- Job: the cantilevered boom of a hand-swung jib crane, and the track for its trolley.
- Datum: the mast's axis at the boom's underside, with x toward the tip.
- Supports: a pivot housing at x = 0, a plate edge from x = 298 to 318, and a plumb plate joined to the boom's rear end at x = -318. The boom rises 2 mm in 616 mm.
- Trolley: runs on a lower flange 127 mm wide. Its stops are held by M16 bolts through the web at x = 457 and 4,536, at heights of 62 and 132 mm.
- A grease nipple, M10x1, feeds the pivot at x = 0, 38 mm to one side.
- Load: 12.5 kN with shock, at x = 4,370. Under 8.9 kN the boom's own share of the sag there may be 14 mm.
- Room: up to 700 mm above the datum, and to x = 5,100.
- Indoors. 200 a year.

Sag decides the section. The trolley fixes the flange at 127 mm, so depth is the free size. A 305 mm deep I-section in S355, with a 9 mm web and 14 mm flanges, sags about 13 mm under 8.9 kN. A 254 mm section would sag about 20 mm. Stress is no problem: 55 kN m over the front support gives 92 MPa.

A rolled section needs only sawing and drilling. It runs from x = -318 to 4,570, which leaves 34 mm from the outer bolt holes to the end. The rear end is cut 0.19° off square, so that it meets the plumb plate while the boom slopes.

Four 18 mm holes through the web take the stop bolts. One hole in the lower flange is tapped M10x1 for the nipple, where the 14 mm flange is thick enough to hold its thread.

The part in CadQuery (millimetres):

```python
"""Beam."""

from math import atan, degrees
import cadquery as cq

SPAN = 4570
REAR_DROP = 2
NIPPLE_D = 10
NIPPLE_Y = 38
BEAM_H, BEAM_W, BEAM_WEB, BEAM_FLANGE = 305, 127, 9, 14  # S12 x 31.8 with parallel flanges
BEAM_ROOT = 32  # the rolled web is flat from this height up
STOP_L = 130
STOP_HOLE = 18
STOP_GAUGE, STOP_ROWS, STOP_Z = 38, (-35, 35), BEAM_ROOT + STOP_L / 2
STOP_FACES = [(495, -1), (SPAN - 72, 1)]  # where the trolley strikes, and the way of the bolted leg
WEB_HOLES = [(x + way * STOP_GAUGE, STOP_Z + row) for x, way in STOP_FACES for row in STOP_ROWS]
HEAD_L = 636
HEAD_X = HEAD_L / 2
CROSS_T = 20
BOOM_SLOPE = degrees(atan(REAR_DROP / (HEAD_L - CROSS_T)))

beam = (
    cq.Workplane("YZ", origin=(-HEAD_X, 0, BEAM_H / 2))
    .rect(BEAM_WEB, BEAM_H)
    .extrude(HEAD_X + SPAN)
    .rarray(1, BEAM_H - BEAM_FLANGE, 1, 2)
    .rect(BEAM_W, BEAM_FLANGE)
    .extrude(HEAD_X + SPAN)
)

# the back plate stands plumb
rear = (
    cq.Workplane("YZ", origin=(-HEAD_X, 0, 0))
    .rect(3 * BEAM_H, 3 * BEAM_H)
    .extrude(-CROSS_T)
    .rotate((0, 0, 0), (0, 1, 0), BOOM_SLOPE)
)

stop_holes = (
    cq.Workplane("XZ")
    .pushPoints(WEB_HOLES)
    .circle(STOP_HOLE / 2)
    .extrude(BEAM_WEB, both=True)
)

nipple_hole = cq.Workplane("XY").center(0, NIPPLE_Y).circle(NIPPLE_D / 2).extrude(BEAM_FLANGE)

result = beam.cut(rear).cut(stop_holes).cut(nipple_hole)
```
